- Job: brace the foot of an upright in a robot's column against trays that hang off its rear side. There are two uprights and one brace at each, 2,000 braces a year.
- Upright: slotted aluminium profile, 20 mm wide and 40 mm deep, standing on an 8 mm aluminium plate. A slot for M5 nuts runs up the middle of its rear face.
- Plate: M5 threads 40 and 76 mm behind that face, in line with the slot.
- Load: the trays tip each upright backward with 14 N m, double over door sills.
- Post screw: an M8 screw on a 21 mm washer stands on the plate, its centre 16 mm behind the upright and 15 mm outward of the slot's line. It is tightened from above with the brace in place.
- Room: covers and cables leave 96 mm behind the upright and 99 mm above the plate. The brace may stand at most 20 mm inward of the slot's line, and not past the profile's outer face.
- One design should serve left and right.

The column leans back, so the brace works as a strut in the corner behind it. I use a triangular web with a flange along each short side, folded from 2.5 mm S235. One flange is screwed to the plate, the other to the slot, each with two M5 screws 40 and 76 mm from the corner.

If the brace took the full 28 N m at its mean screw distance of 58 mm, it would push with about 480 N. The screws lie 15 mm beside the web, so this bends each flange with up to 7 N m. Over 62 mm of sheet that is about 110 MPa, against a yield of 235.

The web stands 16 mm inward of the screw line, which leaves room for a driver, and the flanges reach 10 mm past the line to the profile's outer edge. Both flanges start 28 mm from the corner, so the one on the plate clears the post screw's washer by 2.5 mm at its nearest corner. The bends run out free there and need no weld. The part is symmetric about its diagonal, so turned over it fits the other upright.

The part in build123d (millimetres):

```python
"""Gusset. A triangular web with two flanges; turned over, it fits the other upright.
Drawn with the web flat: the flanges bear on upright and plate at x = 0 and y = 0,
and z = 0 is the web's inward face, 16 mm from the slot's line."""

import math
from build123d import *

WALL = 3  # default of wall_section; folded passes the sheet's thickness instead
CLEAR = {3: 3.4, 4: 4.5, 5: 5.5, 6: 6.6, 8: 9}  # ISO 273 clearance holes
GUSSET_T, GUSSET_LEG, GUSSET_REACH, GUSSET_BOLTS = 2.5, 90, 16, (40, 76)


def shape(points):
    """A face in XY through corners (u, v) or (u, v, radius)."""
    spots, ends, edges = [Vector(p[0], p[1]) for p in points], [], []
    for k, (p, at) in enumerate(zip(points, spots)):
        a, b = (spots[k - 1] - at).normalized(), (spots[(k + 1) % len(spots)] - at).normalized()
        radius, half = p[2] if len(p) > 2 else 0, math.radians(a.get_angle(b)) / 2
        run = radius / math.tan(half)
        ends.append((at + a * run, at + (a + b).normalized() * (radius / math.sin(half) - radius), at + b * run) if radius else (at,))
    for here, after in zip(ends, ends[1:] + ends[:1]):
        if len(here) == 3:
            edges.append(Edge.make_three_point_arc(*here))
        if (after[0] - here[-1]).length > 1e-6:
            edges.append(Edge.make_line(here[-1], after[0]))
    return Face(Wire(edges))


def shifted(path, by):
    """The profile moved to its left, with concentric corners."""
    spots = [Vector(p[0], p[1]) for p in path]
    ways = [(b - a).normalized() for a, b in zip(spots, spots[1:])]
    out = []
    for p, at, a, b in zip(path, spots, ways[:1] + ways, ways + ways[-1:]):
        left = Vector(-a.Y - b.Y, a.X + b.X)
        if a is b:  # an end stays level or upright
            left = Vector(left.X, 0) if abs(left.X) > abs(left.Y) else Vector(0, left.Y)
        at += left * (by / left.dot(Vector(-a.Y, a.X)))
        out.append((at.X, at.Y, p[2] and max(p[2] - by * math.copysign(1, a.cross(b).Z), 0.5)))
    return out


def wall_section(path, wall=WALL):
    """Corners of an even wall that lies left of a profile."""
    return [*path, *reversed(shifted(path, wall))]


def folded(path, thickness):
    """The section of bent sheet that lies left of path; the inside radius is one thickness."""
    spots = [Vector(p) for p in path]
    radii = [thickness * (2 if (b - a).cross(c - b).Z > 0 else 1) for a, b, c in zip(spots, spots[1:], spots[2:])]
    return shape(wall_section([(*p, r) for p, r in zip(path, [0, *radii, 0])], thickness))


start, flat = 28, 2 * GUSSET_T + 1
with BuildPart() as gusset:
    with BuildSketch(Plane.YZ.offset(start)):
        add(folded([(0, GUSSET_REACH + 10), (0, 0), (flat, 0)], GUSSET_T))
    extrude(amount=GUSSET_LEG - start)
    mirror(about=Plane(origin=(0, 0, 0), z_dir=(1, -1, 0)))
    with BuildSketch():
        half = [(start, 16, 2), (start, flat, 0), (GUSSET_LEG, flat, 0), (GUSSET_LEG, 20, 4)]
        add(shape([*half, *((v, u, r) for u, v, r in reversed(half))]))
    extrude(amount=GUSSET_T)
    with Locations(*(Plane.XZ.shift_origin((u, 0, GUSSET_REACH)) for u in GUSSET_BOLTS), *(Plane.YZ.shift_origin((0, u, GUSSET_REACH)) for u in GUSSET_BOLTS)):
        Hole(CLEAR[5] / 2, GUSSET_T + 1)

result = gusset.part
```
